- Five of these carry the frame of one track, out from the side of a robot's hull.
- Distances from the hull's outer face: inner frame plate 52 to 58.35 mm, outer plate 125.65 to 132 mm, both with 16.2 mm holes.
- A sleeve of 16.1 mm bore fills the space between the plates. A swing arm or spring strut turns on it. Sleeve and plates must be clamped together from the outer end.
- Hull wall: 4.8 mm steel with an 11 mm hole, reached from inside.
- Loads: up to 6.8 kN across the axle, midway between the plates, when the whole machine stands on one wheel with its arm on the bump stop. With the machine's whole 1.4 kN on one side, 92 mm out, each axle's share at the hull is 26 N·m.
- Mud and water; 200 a year.

The strut sets the diameter inside the sleeve. Midway between plates 73.7 mm apart, 6.8 kN bends the axle with 125 N·m. Without help from the sleeve, a solid Ø16 then sees 310 MPa, and the outer screw's preload of 15 kN adds 75. Normalised C45 may yield at 305 MPa. Quenched and tempered it bears 430, so the axle is turned from C45 bar in that state. Bare or only blackened, it would rust in mud and water, so it is zinc-plated after turning, 8 µm thick. That adds 0.016 mm to the diameter, where the sleeve leaves 0.1 and the plates 0.2. Its threads are tapped 6G, so that the zinc doesn't tighten them.

From the hull to the inner plate it is Ø25, and the step at 52 mm is the plate's seat. An M10 screw with 15 kN of preload holds that foot to the hull. Inside its chamfer the foot bears on a ring, 24 mm outside and 11 mm inside. The joint would start to open at 15,000 N × (24² + 11²)/(8 × 24) mm = 54 N·m, against 26.

Both ends are tapped M10, 23 mm deep, so the middle stays solid. The axle ends at 131.5 mm, half a millimetre inside the outer plate's face. The outer washer therefore presses on the plate and sleeve, not on the axle.

The model, in CadQuery:

```python
"""Stub axle, zinc-plated 0.008 thick; sizes are before plating. z points out from the hull; z = 0 lies midway between the frame plates, 92 mm from the hull's outer face."""

import cadquery as cq

PITCH = {2: 0.4, 2.5: 0.45, 3: 0.5, 4: 0.7, 5: 0.8, 6: 1, 8: 1.25, 10: 1.5}
HULL_HALF = 175
TRACK_X = 267
FRAME_OUT = 40
STUB_D = 16
STUB_FOOT_D = 25
STUB_THREAD = 23
GAP = 0.5


def tapped(body, face, size, depth):
    """A blind thread, and its drill three pitches deeper."""
    body = body.faces(face).workplane(origin=(0, 0, 0)).hole(size, depth)
    drill = round(size - PITCH[size], 1)
    return body.faces(face).workplane(origin=(0, 0, 0)).hole(drill, depth + 3 * PITCH[size])


STUB_FOOT = HULL_HALF - TRACK_X

stub = (
    cq.Workplane("XY", origin=(0, 0, STUB_FOOT))
    .circle(STUB_FOOT_D / 2)
    .extrude(-FRAME_OUT - STUB_FOOT)
    .faces("<Z or >Z")
    .edges()
    .chamfer(0.5)
    .faces(">Z")
    .workplane(origin=(0, 0, 0))
    .circle(STUB_D / 2)
    .extrude(2 * FRAME_OUT - GAP)
    .faces(">Z")
    .edges()
    .chamfer(0.5)
)
for end in (">Z", "<Z"):
    stub = tapped(stub, end, 10, STUB_THREAD)

result = stub
```
